This piece carries about 2.5 kg of electronics above a vehicle's front battery; 30 a year. Datum: vehicle centre, x across, y rearward, in mm. It rests on four M5 spacers at x ±152, y −322 and 60. Five units have 3 mm lugs with 4.5 mm holes at (90, −38 and −132), (95, −153 and −211), (88, −233 and −317), (−30, −198 and −322) and (−124, −195 and −305). A circuit board stands on six M3 spacers with 6 mm studs, at x −142, −72 and −2, y −153 and −63. Motor leads rise at x ±59 and ±99, y 0, and move with the suspension. Spring towers begin at x ±174 and a contactor box at y 84. The battery's plug, at y −343 to −355, must stay reachable from above. A battery strap lies 4 mm below the spacers' tops.

Everything bolts down from above, and the strap leaves only 4 mm underneath, where no spanner could hold a nut. The tray is therefore a flat 5 mm aluminium plate with threads cut straight into it: ten M4 for the units and six M3 for the board's spacers. An M4 gets seven turns in that thickness, and the M3 studs show only 1 mm below.

The outline is 328 × 405 mm. It stops 10 mm short of the spring towers, 13 mm before the contactor box and 9 mm behind the battery's plug. A window of 240 × 58 mm lets the moving motor leads come up without touching an edge; its corners have a 15 mm radius. Laser cutting gives outline, window and holes in one pass, and only tapping follows. Four plain 5.5 mm holes take the spacers' screws.

The model, in build123d:

```python
"""Electronics tray."""

import math
from collections import namedtuple
from build123d import *

TRAY_T = 5
PITCH = {2.5: 0.45, 3: 0.5, 4: 0.7, 5: 0.8, 6: 1, 8: 1.25, 10: 1.5}
CLEAR = {2.5: 2.9, 3: 3.4, 4: 4.5, 5: 5.5, 6: 6.6, 8: 9, 10: 11}
UP = (0, 0, 1)
RIGHT = (1, 0, 0)
BACK = (0, 1, 0)
CUT = Mode.SUBTRACT


def corners(points):
    """Each corner of an outline as one point, two (a chamfer) or three (an arc). A point's third number is its radius, or, if negative, its chamfer."""
    out = []
    for before, p, after in zip([points[-1], *points], points, [*points[1:], points[0]]):
        here, size = Vector(*p[:2]), p[2] if len(p) > 2 else 0
        a, b = ((Vector(*q[:2]) - here).normalized() for q in (before, after))
        if size > 0:
            half = math.acos(a.dot(b)) / 2
            out.append([here + a * (size / math.tan(half)), here + (a + b).normalized() * (size / math.sin(half) - size), here + b * (size / math.tan(half))])
        else:
            out.append([here - a * size, here - b * size] if size else [here])
    return out


def outline(points, plane=Plane.XY):
    turns = corners(points)
    with BuildSketch(plane) as sketch:
        with BuildLine():
            for turn, following in zip(turns, [*turns[1:], turns[0]]):
                if len(turn) > 1:
                    (ThreePointArc if len(turn) == 3 else Line)(*turn)
                if (following[0] - turn[-1]).length > 1e-6:
                    Line(turn[-1], following[0])
        make_face()
    return sketch.sketch


def oblong(x0, x1, y0, y1, r=0):
    return [(x0, y0, r), (x1, y0, r), (x1, y1, r), (x0, y1, r)]


def prism(points, low, high, axis="z", mode=Mode.ADD):
    """An outline in (x, y), (y, z) or (x, z), extruded along the third axis."""
    plane, way = {"z": (Plane.XY.offset(low), UP), "x": (Plane.YZ.offset(low), RIGHT), "y": (Plane.XZ.offset(-low), BACK)}[axis]
    return extrude(outline(points, plane), high - low, dir=way, mode=mode)


def block(x0, x1, y0, y1, z0, z1, r=0, mode=Mode.ADD):
    return prism(oblong(x0, x1, y0, y1, r), z0, z1, mode=mode)


def turned(section, at=(0, 0, 0), along=UP, mode=Mode.ADD):
    """A section in (radius, height), revolved."""
    axes = Plane(at, z_dir=along)
    return revolve(outline(section, Plane(at, axes.x_dir, -axes.y_dir)), Axis(at, along), mode=mode)


def grid(x, y, z=0, centre=(0, 0)):
    return [(centre[0] + a, centre[1] + b, z) for a in sorted({-x, x}) for b in sorted({-y, y})]


Bore = namedtuple("Bore", "at along d depth kind through sink pitch", defaults=("drill", True, 0, 0))


def clear(places, along, d, depth, sink=0):
    return [Bore(p, along, CLEAR[d], depth, sink=sink) for p in places]


def tapped(places, along, d, depth, through=False):
    return [Bore(p, along, d, depth, "tap", through, 0, PITCH[d]) for p in places]


def drill_size(hole):
    """Diameter and depth of what is drilled before a hole is tapped or reamed."""
    under, past = {"tap": (hole.pitch, 3 * hole.pitch), "ream": (0.2 if hole.d < 13 else 0.5, 1)}.get(hole.kind, (0, 0))
    return round(hole.d - under + 0.001, 1), hole.depth + past


def bore(holes):
    tools = []
    for h in holes:
        r, (d, deep) = h.d / 2, drill_size(h)
        section = [(0, 0), *([(h.sink / 2, 0), (r, h.sink / 2 - r)] if h.sink else [(r, 0)]), (r, h.depth)]
        if h.through or h.kind == "flat":
            section += [(0, h.depth)]
        else:
            section += [(d / 2, h.depth), (d / 2, deep)] * (deep > h.depth) + [(0, deep + 0.3 * d)]
        tools.append(turned(section, h.at, h.along, Mode.PRIVATE))
    add(tools, mode=CUT)


def point(frame, p=(0, 0, 0)):
    return tuple(round(v, 4) for v in (frame * Pos(*p)).position)


TRAY_POSTS = [(x, y, 0) for x in (-152, 152) for y in (-322, 60)]
Unit = namedtuple("Unit", "at size sockets turn piece", defaults=(0, None))
TRAY_UNITS = {
    "Motor controller": Unit((90, -85), (120, 80, 32), {"supply": ("XT60", 40, -25), "left": ("MR60", -40, 25), "right": ("MR60", 15, 25), "left sense": ("Micro-Fit 2x4", -14, 25), "right sense": ("Micro-Fit 2x4", 42, 25),
                                                        "data": ("USB-A", -40, -25), "speed": ("Micro-Fit 2x3", -12, -25)}),
    "Contactor pair": Unit((95, -182), (100, 44, 48), {"in": ("XT90", -34, 0), "out": ("XT90", 35, -8), "coils": ("Micro-Fit 2x3", 0, -8)}),
    "Safety controller": Unit((88, -275), (100, 70, 70), {"front": ("Micro-Fit 2x3", -10, -22), "rear": ("Micro-Fit 2x3", -38, 22), "speed": ("Micro-Fit 2x3", -14, 22), "wheels": ("Micro-Fit 2x3", 10, 22), "arm": ("Micro-Fit 2x3", 36, 22),
                                                          "stop": ("Micro-Fit 2x5", 20, -4), "supply": ("Micro-Fit 2x1", -36, 0), "net": ("RJ45", -36, -22)}),
    "Base computer": Unit((-30, -260), (104, 110, 45), {"left": ("USB-A", -30, -30), "right": ("USB-A", 30, -30), "net": ("RJ45", 0, 5), "drive": ("USB-A", 36, 35), "supply": ("Micro-Fit 2x2", -10, 40)}),
    "Router": Unit((-124, -250), (60, 96, 28), {**{name: ("RJ45", -8, 18 * k) for k, name in enumerate(("front", "safety", "net", "deck", "rear"), -2)}, "supply": ("Micro-Fit 2x1", 18, 38)}),
}


def lugs(unit):
    return grid(0, unit.size[1] / 2 + 7)


def unit_place(unit):
    return Pos(*unit.at) * Rot(0, 0, unit.turn)


def lug_places(units):
    return [point(unit_place(u), p) for u in units.values() for p in lugs(u)]


POWER_BOARD, POWER_BOARD_AT = (150, 100), (-72, -108)


def board_screws(size, at=(0, 0)):
    return [(at[0] + x, at[1] + y, 0) for x in (5 - size[0] / 2, 0, size[0] / 2 - 5) for y in (5 - size[1] / 2, size[1] / 2 - 5)]


TRAY_HOLES = tapped(lug_places(TRAY_UNITS), UP, 4, TRAY_T, True) + tapped(board_screws(POWER_BOARD, POWER_BOARD_AT), UP, 3, TRAY_T, True)

with BuildPart() as part:
    block(-164, 164, -334, 71, 0, TRAY_T, 8)
    block(-120, 120, -18, 40, 0, TRAY_T, 15, CUT)
    bore(TRAY_HOLES + clear(TRAY_POSTS, UP, 5, TRAY_T))

result = part.part
```
